A glued mortise-and-tenon joint in a shower stool must not pull apart if its glue tires in the wet. Design the small part that locks it.

The teak leg is at least 44 mm thick. The teak tenon inside it is 9.8 mm thick and lies between 17.1 and 26.9 mm below the entry face. While the joint is in the clamps, the shop drills one 6 mm hole through leg and tenon together, 37 mm deep, and it does not come out at the far side. The part is pushed in with epoxy, and its outer end is sanded flush with the leg, mostly in plain sight. Three go into each leg, so the yearly number is 24,000.

I choose teak dowel with the grain lengthwise. It sands flush with the leg, stands the wet as the leg does and cannot rust.

At 5.9 mm across it leaves 0.1 mm in the hole for epoxy. It is 36 mm long, so it passes 9 mm beyond the tenon and is held in the leg on both sides. A pull on the joint must then shear it twice, over 2 x 27 = 54 mm². The last 1 mm of the hole takes surplus glue.

A 1 mm chamfer at the tip guides it from the leg into the tenon and on into the far side. The outer end stays square for sanding. Dowel is cut to length and chamfered on a lathe, which is cheap at 24,000 a year.

The model, in CadQuery:

```python
"""Peg. Glued into a hole that is drilled through leg and tenon together while they are in the clamps, and sanded flush."""

import cadquery as cq

PEG_HOLE = 6
PEG_PLAY = 0.1
PEG_L = 36
PEG_LEAD = 1

result = (
    cq.Workplane("XY")
    .circle((PEG_HOLE - PEG_PLAY) / 2)
    .extrude(-PEG_L)
    .faces("<Z")
    .chamfer(PEG_LEAD)
)
```
